Coolant and chips must be kept out of a servo motor's encoder, which is reached for service from the rear; 6,000 of these closures are needed a year. The housing offers a 70 mm H8 bore, 6.5 mm deep, and four M4 threads on a 97 mm circle at 45 degrees. Ahead of the joint face, inside that bore, a circuit board 62 mm across has its rear side 5.4 mm away, and its connectors come within 1.2 mm of the joint. The board gives off about 1.3 W, and the machine leaves 28 mm free behind the joint.

I die cast the cover in A380, which fills thin fins and ears, and then turn only the sealing spigot and the joint face, and drill the screw holes.

The spigot is 69.94 mm across and 5.5 mm long. It centres the cover and carries a 67 x 1.5 mm O-ring in a groove 2.1 mm wide with a 67.6 mm floor. The cord has 1.2 mm of room, so it is squeezed by a fifth whatever the screws do, and the joint closes metal to metal. Inside, the spigot is about 63 mm wide, which passes round the board's edge, and the hollow runs 1.5 mm past the joint to clear the connectors. The roof above it is 2.5 mm thick.

Four ears, 5.2 mm thick, take the M4 screws outside the seal, so their holes need no sealing. Twenty-one upright fins, 5 mm high, add surface for the board's heat. A cross band and four round pads join the middle ones. The casting is 9 mm high behind the joint.

CAD program (CadQuery, mm):

```python
"""Encoder cover. The joint face lies on z = 0; Z points to the motor's rear, and Y upward."""

import math
import cadquery as cq

FLANGE = 130
STOCK = 0.5
LEAD_IN = 0.5
DRAFT = 1.5
CORE_DRAFT = 3
CLEARANCE = {2.5: 2.9, 3: 3.4, 4: 4.5, 5: 5.5}
GROOVE_W = 2.1
GROOVE_DEPTH = 1.15
LUG_PCD = 97
LUG_R = 53
LUG_TIP_W = 8.5
LUG_ROOT_W = 12
HOUSING_BORE = 70
COVER_D, COVER_T, COVER_H, EAR_T, COVER_ROOF, COVER_SPIGOT_L, COVER_SPIGOT_WALL = 80, 4, 9, 5.2, 2.5, 5.5, 3.5
FINS, FIN_PITCH, FIN_W, FIN_FLAT = 21, 3.8, 2.2, 31
FIN_BAND_L, FIN_BAND_W, FIN_PAD_D, FIN_PAD_PCD, FIN_PAD_ANGLE = 49, 10, 13, 52, 40


def polar(radius, angle):
    return radius * math.cos(math.radians(angle)), radius * math.sin(math.radians(angle))


def revolved(points):
    """Half a section, as (radius, z), revolved about Z."""
    return cq.Workplane("XZ").polyline(points).close().revolve(360, (0, 0, 0), (0, 1, 0))


def spigot(face, way, diameter, length):
    """Half the section of what is turned away round a spigot that stands on face."""
    r, end = diameter / 2, face + way * length
    return [(FLANGE, face), (r, face), (r, end - way * LEAD_IN), (r - LEAD_IN, end), (FLANGE, end)]


def lug(diameter, grown, blend, corner=1.5):
    """The outline of a lug on +X, which is that much larger all round and blends into a drum."""
    root, tip, reach, inner = LUG_ROOT_W / 2 + grown, LUG_TIP_W / 2 + grown, LUG_R + grown, HOUSING_BORE / 2
    slope = math.atan2(root - tip, reach - inner)
    c, s = math.cos(slope), math.sin(slope)

    # the blend touches the drum and the lug's flank
    off = inner * s + root * c + blend
    along = math.sqrt((diameter / 2 + blend) ** 2 - off**2)
    cx, cy = off * s + along * c, off * c - along * s
    scale = diameter / 2 / (diameter / 2 + blend)
    drum_x, drum_y = cx * scale, cy * scale
    flank_x, flank_y = cx - blend * s, cy - blend * c
    dx, dy = drum_x + flank_x - 2 * cx, drum_y + flank_y - 2 * cy
    mid_x, mid_y = cx + blend * dx / math.hypot(dx, dy), cy + blend * dy / math.hypot(dx, dy)

    # the rounded corners of the tip
    cut = corner * math.tan((math.pi / 2 - slope) / 2)
    side_x, side_y = reach - cut * c, tip + cut * s
    end_y = tip - cut

    return (
        cq.Workplane("XY", origin=(0, 0, -STOCK))
        .moveTo(inner, -drum_y)
        .lineTo(drum_x, -drum_y)
        .threePointArc((mid_x, -mid_y), (flank_x, -flank_y))
        .lineTo(side_x, -side_y)
        .tangentArcPoint((reach, -end_y), relative=False)
        .lineTo(reach, end_y)
        .tangentArcPoint((side_x, side_y), relative=False)
        .lineTo(flank_x, flank_y)
        .threePointArc((mid_x, mid_y), (drum_x, drum_y))
        .lineTo(inner, drum_y)
        .close()
    )


LUGS = [polar(LUG_PCD / 2, 45 + 90 * k) for k in range(4)]


def cast_encoder_cover():
    """As it leaves the die, which parts at the joint."""
    rim, outside, inside, fin_h = COVER_D / 2, HOUSING_BORE / 2 + 0.3, HOUSING_BORE / 2 - COVER_SPIGOT_WALL, COVER_H - COVER_T
    casting = cq.Workplane("XY", origin=(0, 0, -STOCK)).circle(rim).extrude(COVER_T + STOCK, taper=DRAFT)
    top = cq.Plane(origin=(0, 0, COVER_T))

    for x in (FIN_PITCH * (k - FINS // 2) for k in range(FINS)):
        half = math.sqrt((rim - 0.2) ** 2 - (abs(x) + FIN_W / 2) ** 2)
        casting = casting.union(cq.Workplane(top).center(x, 0).rect(FIN_W, 2 * half).extrude(fin_h, taper=CORE_DRAFT))
    casting = casting.cut(
        cq.Workplane("YZ")
        .polyline([(FIN_FLAT, COVER_H), (rim, COVER_T + 0.5), (rim, COVER_H)])
        .close()
        .extrude(rim, both=True)
    )  # the fins slope at the top

    band = cq.Sketch().rect(FIN_BAND_L, FIN_BAND_W).vertices().fillet(1).reset()
    casting = casting.union(cq.Workplane(top).placeSketch(band).extrude(fin_h, taper=CORE_DRAFT))
    for k in range(4):
        x, y = polar(FIN_PAD_PCD / 2, FIN_PAD_ANGLE + 90 * k)
        casting = casting.union(cq.Workplane(top).center(x, y).circle(FIN_PAD_D / 2).extrude(fin_h, taper=CORE_DRAFT))

    ear_top = COVER_D / 2 + 1
    ear_foot = ear_top - (EAR_T - COVER_T) * math.tan(math.radians(30))
    ear = (
        lug(COVER_D - 1, 0.1, 3)
        .extrude(EAR_T + STOCK, taper=CORE_DRAFT)
        .cut(revolved([(0, COVER_T), (ear_foot, COVER_T), (ear_top, EAR_T), (0, EAR_T)]))
    )
    for k in range(4):
        casting = casting.union(ear.rotate((0, 0, 0), (0, 0, 1), 45 + 90 * k))

    casting = casting.union(revolved([(0, 0), (outside + 0.3, 0), (outside, -COVER_SPIGOT_L), (0, -COVER_SPIGOT_L)]))
    hollow = revolved([
        (0, -COVER_SPIGOT_L),
        (inside + 0.2, -COVER_SPIGOT_L),
        (inside - 0.3, COVER_T - COVER_ROOF),
        (0, COVER_T - COVER_ROOF),
    ])
    return casting.cut(hollow.faces(">Z").edges().fillet(1))


COVER_SPIGOT_D, COVER_GROOVE_D, COVER_GROOVE_Z = HOUSING_BORE - 0.06, HOUSING_BORE - 2 * GROOVE_DEPTH - 0.1, -1.4

groove = COVER_GROOVE_D / 2
cover = (
    cast_encoder_cover()
    .cut(revolved(spigot(0, -1, COVER_SPIGOT_D, COVER_SPIGOT_L)))
    .cut(revolved([
        (groove, COVER_GROOVE_Z),
        (COVER_D, COVER_GROOVE_Z),
        (COVER_D, COVER_GROOVE_Z - GROOVE_W),
        (groove, COVER_GROOVE_Z - GROOVE_W),
    ]))
    .cut(cq.Workplane("XY").pushPoints(LUGS).circle(CLEARANCE[4] / 2).extrude(COVER_H, both=True))
)

result = cover
```
